A stepping motor turns the turret of a vial autosampler through an internal acetal gear of 126 teeth, module 0.8, 20° pressure angle; design the motor's pinion for a 7:1 reduction at 43.2 mm between centres. Measured up from the motor's mounting face, the 5 mm shaft is round for 7 mm and then has a flat 0.5 mm deep up to its end at 22 mm, while the gear's teeth span 16 to 22.7 mm and are closed above by a web. The motor gives 0.18 N m either way, the gears run dry, and 3,000 pinions are needed a year.

A reduction of 7:1 from 126 teeth asks for 18 teeth, 14.4 mm across the pitch circle. The pinion is moulded in PA6, because two unlike plastics run better dry than acetal on acetal.

At 0.18 N m the teeth carry 180 / 7.2 = 25 N. Over their 6 mm width that is 25 / (6 × 0.8 × 0.31) = 17 MPa at the root, which PA6 bears. They end level with the shaft, 0.7 mm under the gear's web, and are cut 0.08 mm thin so that the mesh does not jam.

A hub 9 mm long reaches down to the step where the shaft's flat begins, which sets the pinion's height without measuring. The bore has the shaft's D shape, so the flat carries the torque. It starts at 5.1 mm to find the shaft and tightens to 4.95 mm. Plastic relaxes on a press fit, so the hub is 8 mm across to take a steel spring ring that keeps it tight.

CAD program (CadQuery, mm):

```python
"""Theta pinion; Z points up the shaft from the underside of the teeth, 16 mm above the motor's mounting face."""

from math import acos, cos, degrees, pi, radians, sin, tan
import cadquery as cq

DRAFT = 0.6
MODULE = 0.8
PINION_TEETH = 18


def polar(r, angle):
    return r * cos(radians(angle)), r * sin(radians(angle))


def boss(d, z0, z1, angle=DRAFT):
    """A round boss or cored hole, d across at z1 and wider by its draft at z0."""
    root = d / 2 + abs(z1 - z0) * tan(radians(angle))
    return turned([(0, z0), (root, z0), (d / 2, z1), (0, z1)])


def turned(points):
    """Revolves a profile of (radius, height) about Z."""
    return cq.Workplane("XZ").polyline(points).close().revolve(360, (0, 0, 0), (0, 1, 0))


def gear(module, teeth, height, tip=1, root=1.25, play=0.1):
    """A 20 degree involute wheel with a tooth on +X; tip, root and play are in modules."""
    pitch = module * teeth / 2
    base, top, foot = pitch * cos(radians(20)), pitch + tip * module, pitch - root * module

    def flank(r, side, k=0):
        roll = acos(min(base / r, 1))
        half = (pi / 2 - play) / teeth + tan(radians(20)) - radians(20) - tan(roll) + roll
        return polar(r, 360 * k / teeth + side * degrees(half))

    wheel = cq.Workplane("XY").moveTo(*flank(foot, -1))
    for k in range(teeth):
        if k:
            wheel = wheel.lineTo(*flank(foot, -1, k))
        wheel = (
            wheel.lineTo(*flank(base, -1, k))
            .threePointArc(flank(pitch, -1, k), flank(top, -1, k))
            .lineTo(*flank(top, 1, k))
            .threePointArc(flank(pitch, 1, k), flank(base, 1, k))
            .lineTo(*flank(foot, 1, k))
        )
    return wheel.close().extrude(height)


def shaft(d, z0, z1, angle=0):
    """A 5 mm motor shaft with its flat, d across at z0 and narrower by its draft at z1."""
    lean = (z1 - z0) * tan(radians(angle))
    flat = d / 2 - 0.5
    beyond_flat = (
        cq.Workplane("YZ")
        .polyline([(flat, z0), (3, z0), (3, z1), (flat - lean, z1)])
        .close()
        .extrude(3, both=True)
    )
    return turned([(0, z0), (d / 2, z0), (d / 2 - lean, z1), (0, z1)]).cut(beyond_flat)


pinion = (
    gear(MODULE, PINION_TEETH, 6)
    .union(boss(7.9, 0, -9))  # seats on the end of the shaft's flat, and a spring ring keeps it tight
    .cut(shaft(5.1, -9, -6.5, 1.5))
    .cut(shaft(4.95, -6.5, 6))
)

result = pinion
```
